A bus servo bends a robot's elbow, and another nods its head. A bracket joins the servo's case to the flat mounting face above it. With three hinges per robot we need 300 a year.

Datum: the servo's output axis is Y, with the origin midway between the sides of its case; Z points to the mounting face.
- The case measures x ±17, y ±20 and reaches z = 44.5. Each side has M2.5 threads 5 mm deep at x = ±13, z = 40.
- The mounting face is at z = 60. It takes four M3 screws at 45° on a 26 mm circle round x = −6, y = 0.
- At the elbow a lead with a 6 × 6.5 mm plug comes through the middle of that circle and plugs into the case top.
- The servo stalls at 9 N m.
- The covers close round it, so keep within y ±24, screw heads included.

The servo has threads on both flanks and the load arrives from above, so a U of sheet does the job: one web on the mounting face and two cheeks on the case. I laser-cut it from 2 mm 5052-H32, which bends well at a 2 mm inner radius, and black-anodise it.

The cheeks are 40 mm apart inside and 44 outside. They go down to z = 35, leaving 5 mm below the side screws. At stall each of the four side screws takes 9 N m / (4 × 13 mm) = 173 N.

The web is the weaker place. Each M3 screw pulls 245 N there, about 9 mm from the bend. With both ends held that stresses the narrower part of the web to roughly 160 MPa beside the bends; the alloy yields at about 190.

A 14 mm hole in the screw circle lets the plug through, and 13.5 mm between web and case leaves room to push it in.

CAD program (build123d, mm):

```python
"""Hinge bracket."""

from math import radians, sin, tan
from build123d import *

HINGE_AHEAD = 6  # from the servo's axis to the middle of the screw circle, toward -X
TWIST_CIRCLE = 26
HINGE_BRACKET = (Plane.YZ, [(-21, 35), (-21, 59), (21, 59), (21, 35)], 2, 2, (-21, 17))
HINGE_CASE_BOLTS = ((-13, 13), 40)
X, Y, Z = Vector(1, 0, 0), Vector(0, 1, 0), Vector(0, 0, 1)
CUT = Mode.SUBTRACT
BOTH = (-1, 1)
CLEAR = {2: 2.4, 2.5: 2.9, 3: 3.4, 4: 4.5, 5: 5.5, 6: 6.6, 8: 9}


def grid(xs, ys, zs):
    listed = lambda v: v if isinstance(v, (tuple, list)) else (v,)
    return [Vector(x, y, z) for x in listed(xs) for y in listed(ys) for z in listed(zs)]


def circle(d, count, z, first=0, x=0, y=0):
    return [Vector(x, y, z) + (X * d / 2).rotate(Axis.Z, first + 360 * k / count) for k in range(count)]


def bosses(points, way, d, length, mode=Mode.ADD):
    with Locations(*[Plane(Vector(p), z_dir=way) for p in points]):
        Cylinder(d / 2, length, align=(Align.CENTER, Align.CENTER, Align.MIN), mode=mode)


def holes(points, out, d, depth):
    bosses(points, -out, d, depth, CUT)


def prism(plane, sketch, start, end, mode=Mode.ADD):
    extrude(plane.offset(start) * sketch, end - start, dir=plane.z_dir, mode=mode)


def outline(corners):
    """A polygon through (x, y) or (x, y, corner radius)."""
    points, arcs = [Vector(*c[:2]) for c in corners], []
    for a, p, b, (_, _, *r) in zip(points[-1:] + points, points, points[1:] + points[:1], corners):
        u, v = (a - p).normalized(), (b - p).normalized()
        half = radians(u.get_angle(v)) / 2
        arcs.append([p + u * r[0] / tan(half), p + (u + v).normalized() * r[0] * (1 / sin(half) - 1), p + v * r[0] / tan(half)] if r else [p])
    edges = [Edge.make_three_point_arc(*arc) for arc in arcs if arc[1:]] + [Edge.make_line(a[-1], b[0]) for a, b in zip(arcs, arcs[1:] + arcs[:1]) if a[-1] != b[0]]
    face = Face(Wire(edges))
    return Sketch([face if face.normal_at().Z > 0 else -face])


def bent(plane, line, thickness, radius, across):
    """A strip of sheet, bent along a middle line that lies in plane."""
    points, sides = [Vector(p) for p in line], {-1: [], 1: []}
    ways = [(b - a).normalized() for a, b in zip(points, points[1:])]
    for p, a, b in zip(points, ways[:1] + ways, ways + ways[-1:]):
        for s in BOTH:
            q, turn = p + Z.cross(a + b) * (s * thickness / 2 / (1 + a.dot(b))), a.cross(b).Z * s
            sides[s].append((q.X, q.Y, radius + thickness * (turn < 0)) if abs(turn) > 1e-6 else (q.X, q.Y))
    prism(plane, outline(sides[-1] + sides[1][::-1]), *across)


with BuildPart() as p:
    bent(*HINGE_BRACKET)
    holes([(-HINGE_AHEAD, 0, 60)], Z, 14, 2)
    holes(circle(TWIST_CIRCLE, 4, 60, 45, -HINGE_AHEAD), Z, CLEAR[3], 2)
    holes(grid(HINGE_CASE_BOLTS[0], 22, HINGE_CASE_BOLTS[1]), Y, CLEAR[2.5], 44)

result = p.part
```
